Close the front of a battery tube for 45 m of water (0.45 MPa) and bring the battery's two leads out.

Depths count from the tube's end.
- Tube: 80 mm outside. Bore 77 mm to 9.5 deep, tapering to 75.5 mm at 12.5, then a seal bore to 31 deep.
- Two M5 screws enter from opposite sides at 6 deep; their tips stop 35 mm from the axis.
- The pack's skirt, a ring of 32 to 36.5 mm radius, stands at 29.5 deep and must find a stop there.
- Two lead fittings and a relief valve: M10 x 1 shanks 18 mm long, 14 mm hexagon heads, 10 x 1.5 O-rings, 12 mm nuts.
- The leads come over the top of the pack. They must not be twisted in fitting.
- The relief valve opens at 0.05 MPa.
- 25 a year.

The cap is a cup turned from 6061, with spigot, grooves and bore cut in one chucking so that the seals run true. Two O-rings of 2.5 mm cord sit in grooves 2 mm below the seal bore, squeezed by a fifth. The spigot's rim ends at 29 mm deep and stops the pack's skirt with 0.5 mm to spare.

The screws enter a groove 5.2 mm wide that runs all round, so the cap fits at any angle. Its 68 mm bottom leaves 1 mm to the screw tips and 2 mm of wall to the 64 mm cup.

The ports have plain 10.2 mm holes. A hexagon pocket keeps each head still while a nut inside draws it up, so no lead twists. Both lead ports lie 16 mm above the axis. The 8 mm floor keeps 5.3 mm under the O-ring seats: 1.24 x 0.45 x (32 / 5.3)² = 20 MPa.

The model, in FreeCAD:

```python
"""Battery cap. z = 0 is its outer face and z runs into the tube, whose end lies at z = 8; y points up."""

import math
import FreeCAD as App
import Part
from FreeCAD import Vector

SPIGOT = 17
SEAL_STEP = 1.5
SEAL_PLAY = 0.15
GROOVES = (3, 9.5)
GROOVE_W = 3.3
GROOVE_DEPTH = 2
PORT_HOLE = 10.2
PORT_SEAT = (13.6, 1.2)
HEAD_POCKET = (14.4, 1.5, 1.3)
BATTERY_OD = 80
BATTERY_WALL = 3
MOUTH_L = 12
LOCK_AT = 6
LOCK_GROOVE = (68, 5.2)
BATTERY_FLOOR = 8
BATTERY_CUP = 64
BATTERY_PORTS = ((-10, 16), (10, 16))
VALVE_PORT = (-18, -10)


def circle_of(r, count, first=0):
    angles = [math.radians(first + 360 * k / count) for k in range(count)]
    return [Vector(r * math.cos(a), r * math.sin(a), 0) for a in angles]


def outline(points):
    """A face through corners."""
    return Part.Face(Part.makePolygon([*points, points[0]]))


def half_section(points):
    """The half section (radius, z) of a turned piece."""
    return outline([Vector(r, 0, z) for r, z in points])


BATTERY_BORE = BATTERY_OD - 2 * BATTERY_WALL + SEAL_STEP


def notch(outer, inner, start, end):
    return [(outer, start), (inner, start), (inner, end), (outer, end)]


def spigot_profile(bore, start):
    """Two grooves for O-rings of 2.5 cord, squeezed 20%."""
    r = (bore - SEAL_PLAY) / 2
    return [*[p for z in GROOVES for p in notch(r, bore / 2 - GROOVE_DEPTH, start + z, start + z + GROOVE_W)], (r, start + SPIGOT - 1), (r - 0.5, start + SPIGOT)]


def head_pocket():
    flats, depth, r = HEAD_POCKET
    pocket = outline(circle_of(flats / math.sqrt(3), 6)).extrude(Vector(0, 0, depth))
    upright = [e for e in pocket.Edges if abs(e.CenterOfMass.z - depth / 2) < 1e-6]
    return pocket.makeFillet(r, upright)


def plain_port(wall):
    """From z = 0 into a cap: a hexagon pocket that holds a head still while its nut is drawn up, the O-ring's seat, and a plain hole"""
    seat = Part.makeCylinder(PORT_SEAT[0] / 2, HEAD_POCKET[1] + PORT_SEAT[1])
    hole = Part.makeCylinder(PORT_HOLE / 2, wall)
    return head_pocket().multiFuse([seat, hole]).removeSplitter()


def closure_profile(band):
    """A cup whose spigot has a groove for the two screws that lock it in the tube."""
    r, spigot, lock = BATTERY_OD / 2, (BATTERY_BORE - SEAL_PLAY) / 2, band + LOCK_AT - LOCK_GROOVE[1] / 2
    return [(0, 0), (r - 0.5, 0), (r, 0.5), (r, band), (spigot, band), *notch(spigot, LOCK_GROOVE[0] / 2, lock, lock + LOCK_GROOVE[1]),
            *spigot_profile(BATTERY_BORE, band + MOUTH_L), (BATTERY_CUP / 2, band + MOUTH_L + SPIGOT), (BATTERY_CUP / 2, BATTERY_FLOOR), (0, BATTERY_FLOOR)]


cap = half_section(closure_profile(BATTERY_FLOOR)).revolve(Vector(0, 0, 0), Vector(0, 0, 1), 360)
port = plain_port(BATTERY_FLOOR)
for x, y in (*BATTERY_PORTS, VALVE_PORT):
    cap = cap.cut(port.translated(Vector(x, y, 0)))

result = cap
Part.show(result)
```
